Background: this part hangs a pasta roller attachment on a stand mixer and encloses its drive. Datum: the end plate's outer face; x and y lie in the plate from its centre.

- Plate: a slanted (25°) parallelogram, 55 x 70 mm across flats, corners R10.5, with a rim standing 3 mm. M3 threads at (17.5, 35.5), (-16, -20) and (13, -21.5).
- Nuts, 8 mm across flats, and rod ends reach 7.3 mm out at (13.5, 27) and (-15, -30).
- Drive axis: (1.5, 13.85). A 16 mm coupling turns there from 24.5 mm out; its drive square starts at 48.5 mm.
- Mixer: takes a nose 26 mm in diameter and 8 mm long, ending just short of the square. Three lugs, 32 mm across, 4 mm thick and 48° wide, centred at 20°, 160° and 270° from x towards y, lock behind a 4 mm ring.
- Loads: 5 N m; 13 N of weight, 120 mm beyond the lugs.
- White, wiped dry; 30,000 a year.

Foot, neck, nose and lugs in one piece call for moulding. I choose white PBT with 30% glass, for stiffness at the lugs. Walls are mostly 2.5 mm, with 1° of draft.

The foot follows the plate and laps 2 mm over its rim with a 1.2 mm skirt. Three bosses reach down to the plate, so the screws clamp there and not on the thin rim. The rim stands 0.05 mm short of its rebate; when the weight tips the housing, it bears and helps the screws.

A 54 mm neck encloses the coupling and ends in a 4 mm wall that carries the nose. Under each lug a window lets the mould's core form the locking face, so no slides are needed. The last 5 mm of each lug ramps by 1.2 mm to draw the attachment up. A 14° block at the other end is the stop: 5 N m at 14.5 mm over three stops is 115 N each, or 10 MPa on 3 x 4 mm.

The screw heads are sunk 1.2 mm.

The model, in FreeCAD:

```python
"""Housing.

z = 0 is the skirt's end, 1.05 mm outside the end plate's outer face; the finished part extends towards -z, away from the plate.
"""

import FreeCAD as App
import Part
from FreeCAD import Vector
from math import cos, radians, sin, tan

ROLLER_L, END_PLAY = 140, 0.15
SHIELD_T = 1
SPAN = ROLLER_L + 2 * (SHIELD_T + END_PLAY)
PLATE_W, PLATE_H, PLATE_R, SLANT = 58, 73, 12, 25  # the foot's outline, both sizes across the flats; the end plate lies 1.5 inside it
PLATE_T = 1.2
RIM_H = 4.2
ROLLER_D = 19.9
KNOB_AXIS = (1.5, -7.5)
MEAN_GAP = 1.45
DRIVE_AXIS = (KNOB_AXIS[0], KNOB_AXIS[1] + ROLLER_D + MEAN_GAP)
CHAMFER = 0.5
SCREW_D = 3
FOOT_H, FOOT_R, SKIRT_T, SKIRT_H = 9.2, 6, 1.2, 2  # the skirt laps over the drive plate's rim
WALL = 2.5
END_WALL = 4
DRAFT = 1
BLEND = 0.8
RIM_PLAY = 0.05  # under load the plate's rim bears in the rebate and carries the overhang
NECK_AXIS, NECK_R, NECK_H, NECK_EDGE = (0.5, 8), 27, 39, 3.5
NOSE_R, NOSE_H, LUG_R, LUG_H, LUG_ANGLE = 13, 8, 16, 4, 48
LUGS = [20, 160, 270]  # unevenly spaced, so that it goes on only with the feed slot up
STOP_ANGLE, RAMP_L, RAMP_H = 14, 5, 1.2  # each lug draws up a ramp, and the drive's torque holds it against its stop
BOSSES, BOSS_D = [(17.5, 35.5), (-16, -20), (13, -21.5)], 7
PAN_HEAD_D = 5.6
HEAD_SUNK = 1.2
COUPLING_D = 16
X_PLATE = SPAN / 2
X_OUTSIDE = X_PLATE + PLATE_T
X_HOUSING = X_PLATE + RIM_H + RIM_PLAY - SKIRT_H
UP = Vector(0, 0, 1)


def polar(radius, angle, about=(0, 0)):
    return about[0] + radius * cos(radians(angle)), about[1] + radius * sin(radians(angle))


def corners(inset):
    """Corners of the foot's outline, less an inset, clockwise from the lower one on the -x side."""
    w = PLATE_W / 2 - inset
    h, rise = (PLATE_H / 2 - inset) / cos(radians(SLANT)), w * tan(radians(SLANT))
    return [(-w, -h - rise), (-w, h - rise), (w, h + rise), (w, rise - h)]


LUG_PLACES = [
    App.Placement(Vector(*DRIVE_AXIS, 0), App.Rotation(UP, middle + LUG_ANGLE / 2)) for middle in LUGS
]


def outline(inset=0, z=0):
    """The foot's outline, less an inset, as a wire at height z."""
    normals = [SLANT - 90, 0, SLANT + 90, 180, SLANT + 270]  # directions that the sides face
    arcs = [
        Part.makeCircle(PLATE_R - inset, Vector(*centre, z), UP, first, last)
        for centre, first, last in zip(corners(PLATE_R)[::-1], normals, normals[1:])
    ]
    edges = []
    for arc, following in zip(arcs, arcs[1:] + arcs[:1]):
        edges += [arc, Part.makeLine(arc.Vertexes[-1].Point, following.Vertexes[0].Point)]
    return Part.Wire(edges)


def polygon_face(points):
    return Part.Face(Part.makePolygon(points + points[:1]))


def turned(*points):
    """A solid of revolution about z from (radius, z) points, with its seam on the -x side."""
    return polygon_face([Vector(-r, 0, z) for r, z in points]).revolve(Vector(0, 0, 0), UP, 360)


def top_edges(shape):
    top = max(edge.CenterOfMass.z for edge in shape.Edges)
    return [edge for edge in shape.Edges if edge.CenterOfMass.z > top - 1e-4]


def join(body, tool, radius):
    """Union of two bodies, with a fillet along the edges where they meet."""
    joined = body.fuse(tool).removeSplitter()
    old = Part.Compound(body.Edges + tool.Edges)
    meeting = []
    for edge in joined.Edges:
        middle = edge.valueAt((edge.FirstParameter + edge.LastParameter) / 2)
        if Part.Vertex(middle).distToShape(old)[0] > 1e-3:
            meeting.append(edge)
    return joined.makeFillet(radius, meeting)


def housing_body(skin=0, end=0):
    """Foot and neck, rising from z = 0, less a skin and the neck's end wall."""
    foot_h, neck_h = FOOT_H - skin, NECK_H - end
    foot = Part.makeLoft([outline(skin), outline(skin + foot_h * tan(radians(DRAFT)), foot_h)], True, True)
    foot = foot.makeFillet(FOOT_R - skin, top_edges(foot))
    neck_r = NECK_R - skin
    neck = Part.makeCone(neck_r, neck_r - neck_h * tan(radians(DRAFT)), neck_h, Vector(*NECK_AXIS, 0))
    body = join(foot, neck, BLEND + skin / 2)
    return body.makeFillet(NECK_EDGE - skin, top_edges(body))


def sector(inner, outer, first, last, start, end):
    """A drafted ring sector with a lead-in, between two angles and two heights."""
    lean = (end - start) * tan(radians(DRAFT))
    triangle = polygon_face(
        [Vector(0, 0, start), Vector(*polar(2 * outer, first), start), Vector(*polar(2 * outer, last), start)]
    )
    # leaning outwards along its middle, the wedge gets the draft on both flanks
    shift = polar(lean / sin(radians((last - first) / 2)), (first + last) / 2)
    wedge = triangle.extrude(Vector(*shift, end - start))
    return wedge.common(
        turned((inner, start), (outer, start), (outer - lean, end - CHAMFER), (outer - lean - CHAMFER, end), (inner + lean, end))
    )


def lug_window():
    """The room under a lug whose leading end lies on the x axis: it leaves the stop standing and forms the ramp."""
    under = NECK_H + NOSE_H - LUG_H
    profile = [(-2 * LUG_R, 0), (RAMP_L, 0), (RAMP_L, under + 2 * RAMP_H), (-RAMP_L, under), (-2 * LUG_R, under)]
    ramp = polygon_face([Vector(-2 * LUG_R, y, z) for y, z in profile]).extrude(Vector(4 * LUG_R, 0, 0))
    return sector(NOSE_R - 0.5, LUG_R + 0.6, STOP_ANGLE - LUG_ANGLE, 5, NECK_H - END_WALL, under + 2 * RAMP_H).common(ramp)


def housing_room():
    """The hollow, with the rebate for the plate, a window under each bayonet lug and the hole for the coupling."""
    room = housing_body(WALL, END_WALL)
    room = room.fuse(Part.Face(outline(SKIRT_T)).extrude(Vector(0, 0, SKIRT_H)))
    window = lug_window()
    for place in LUG_PLACES:
        window.Placement = place
        room = room.fuse(window)
    hole_r, hole_h = COUPLING_D / 2 + 0.5, NOSE_H + END_WALL
    hole = Part.makeCone(
        hole_r + hole_h * tan(radians(DRAFT)), hole_r, hole_h, Vector(*DRIVE_AXIS, NECK_H - END_WALL)
    )
    return room.fuse(hole).removeSplitter()


def boss_cones(z, bottom_r, top_r, height):
    """A cone on the axis of each boss, rising from z."""
    return Part.Compound([Part.makeCone(bottom_r, top_r, height, Vector(*at, z)) for at in BOSSES])


top, foot = NECK_H + NOSE_H, X_OUTSIDE - X_HOUSING
boss_h = FOOT_H - 1 - foot

nose = Part.makeCone(
    NOSE_R, NOSE_R - (NOSE_H + 1) * tan(radians(DRAFT)), NOSE_H + 1, Vector(*DRIVE_AXIS, NECK_H - 1)
)
part = join(housing_body(), nose, BLEND)
part = part.makeChamfer(CHAMFER, top_edges(part))

lug = sector(NOSE_R - 3, LUG_R, -LUG_ANGLE, 0, NECK_H - 1, top)
for place in LUG_PLACES:
    lug.Placement = place
    part = part.fuse(lug)
part = part.removeSplitter()

part = part.cut(housing_room()).removeSplitter()

bosses = boss_cones(foot, BOSS_D / 2, BOSS_D / 2 + boss_h * tan(radians(DRAFT)), boss_h)
part = join(part, bosses, BLEND)

screw_holes = boss_cones(foot, SCREW_D / 2 + 0.3, SCREW_D / 2 + 0.2, FOOT_H - HEAD_SUNK - foot)
head_holes = boss_cones(FOOT_H - HEAD_SUNK, PAN_HEAD_D / 2 + 0.2, PAN_HEAD_D / 2 + 0.3, HEAD_SUNK)
part = part.cut(screw_holes).cut(head_holes)

result = part.mirror(Vector(0, 0, 0), UP)
Part.show(result)
```
